Inside an oil-filled capacitor, three groups of wound elements stand in a row. This part separates two neighbouring groups, with up to 742 V between them.

Datum: the floor the pack stands on, at mid-width.
- The elements are 106 mm wide, and straps run tightly round the row. Live metal begins 3 mm up; the foil ends 187.8 mm up.
- A fuse board, underside at 195.8 mm, needs support and sideways location. It has a centred slot, 57 x 4 mm.
- Two insulated wires, under 6 mm thick, cross from group to group 21 mm off centre, at 206 and 215 mm.
- The lid's underside is at 250.3 mm. The lid must rest at that height while its edge, 58 mm off centre, is welded.
- The wrapped row takes 241.5 mm without its two barriers; the case has 249 mm.
- Vacuum drying, then hot oil for life.
- Quantity: 1,200 a year.

Pressboard suits the vacuum and the oil: it dries out, then soaks full, so no air stays in it. A flat outline can be cut with a steel-rule die. At 3 mm thick it sees 742 / 3 = 247 V/mm, and two barriers leave 1.5 mm for sliding the pack into the case.

- The main part is as wide as the elements, 106 mm, so the straps run over it without a step. It reaches from the floor, 3 mm below the live metal, to 8 mm above the foil.
- Its top shoulders carry the fuse board. A 56 mm tongue goes on through the slot with 0.5 mm of play at each side.
- The tongue ends at 250.3 mm and holds the lid at its welding height. Its sides stay 30 mm from the weld along the lid's long edges.
- Two 6 mm holes in the tongue guide the wires, with a 3 mm web between them.

CAD program (CadQuery, mm):

```python
"""Barrier. Parts two branches; its tongue locates the fuse board, guides the links and seats the lid for welding.

Drawn lying flat: y is the height above the floor that the pack stands on.
Heights in the constants count from the inside of the case bottom, 2 mm below that floor.
"""

import cadquery as cq

CASE_H = 267
RIM = 12
LID_T = 2.66
LID_TOP = CASE_H - RIM
LID_Z = LID_TOP - LID_T
ELEMENT_W = 106
FOIL_W = 174
FOIL_OUT = 5
ELEMENT_H = FOIL_W + 2 * FOIL_OUT
BOARD_T = 3
TONGUE_W = 56
MARGIN = 8  # separators, barriers and wrap stand this far above the foil
LINER_T = 2
STRIP_T = 0.76
PACK_Z = LINER_T + BOARD_T
FOIL_TOP = PACK_Z + STRIP_T + ELEMENT_H
FUSE_BOARD_Z = FOIL_TOP + MARGIN
LINK_HOLE, LINK_HOLE_X, LINK_HOLE_ZS = 6, 21, (208, 217)  # the delta links pass through the barriers
UPWARD = (True, False, False)


def make_upright_board(height, t):
    return cq.Workplane("XY").box(ELEMENT_W, height, t, centered=UPWARD)


tongue = cq.Workplane("XY").box(TONGUE_W, LID_Z - LINER_T, BOARD_T, centered=UPWARD)

barrier = (
    make_upright_board(FUSE_BOARD_Z - LINER_T, BOARD_T)
    .union(tongue)
    .faces(">Z")
    .workplane(origin=(0, 0, 0))
    .pushPoints([(LINK_HOLE_X, z - LINER_T) for z in LINK_HOLE_ZS])
    .hole(LINK_HOLE)
)

result = barrier
```
